The robot's column has a welded steel frame inside and two thin plastic half shells outside. This small part holds a shell off the frame at each side. The frame's side is a flat steel web, 4 mm thick, with its outer face 150 mm from the column's centreline. The shell's inside lies about 185.6 mm from the centreline there. The shell is 3.4 mm thick and is held by one countersunk M4 x 12 screw from outside.

There are two positions on each side, 30 mm in front of and behind the seam between the half shells. Take a 200 N knock across the outer end. The shells come off for service, so the thread will be used repeatedly. We build 200 robots, which makes 800 pieces a year.

A 35.6 mm gap has to be bridged at one point, so a plain round post does it: 12 mm S235 bar, turned, tapped and welded upright on the web. Mild steel welds to the frame without trouble, and the post is painted with it.

The length is 35.3 mm. That stops about 0.3 mm short of the shell on the post's axis. The skin curves inward away from the seam, though, by about as much over the post's radius, so the edge farthest from the seam has less than 0.1 mm left. A post that stands prouder than that after welding would push the formed skin outward there: file that edge back before the shell goes on.

The knock bends the foot with 200 x 35.3 = 7.1 N m, or 42 MPa in a 12 mm round. The same diameter leaves 4 mm of steel round the M4 thread. The thread is 11 mm deep, and the screw uses a little over 8 mm of it. Steel threads also stand repeated removal better than threads in the plastic would.

CAD program (FreeCAD, mm):

```python
"""Shell standoff. Its foot, on the web's outer face, is z = 0; z runs outward to the tapped end."""

import FreeCAD as App
import Part
from FreeCAD import Vector

PITCH = {2.5: 0.45, 3: 0.5, 4: 0.7, 5: 0.8, 6: 1, 8: 1.25, 10: 1.5}  # metric coarse threads
LEAD_IN = 0.4  # chamfer on every turned edge


def tap(part, z, m, depth):
    """A thread of that depth; a blind one is drilled two pitches deeper and ends in the drill's point."""
    core = round(m - PITCH[m] + 0.001, 1 if m > 2.5 else 2)
    drilled = depth + 2 * PITCH[m]
    point = 0.3 * core
    thread = Part.makeCylinder(m / 2, depth + 0.5, Vector(0, 0, z - depth))
    drill = Part.makeCylinder(core / 2, drilled - depth, Vector(0, 0, z - drilled))
    tip = Part.makeCone(0, core / 2, point, Vector(0, 0, z - drilled - point))
    return part.cut(thread.multiFuse([drill, tip]))


STANDOFF_D = 12
STANDOFF_L = 35.3

standoff = Part.makeCylinder(STANDOFF_D / 2, STANDOFF_L)
standoff = standoff.makeChamfer(LEAD_IN, [e for e in standoff.Edges if isinstance(e.Curve, Part.Circle)])
standoff = tap(standoff, STANDOFF_L, 4, 11)

result = standoff
Part.show(result)
```
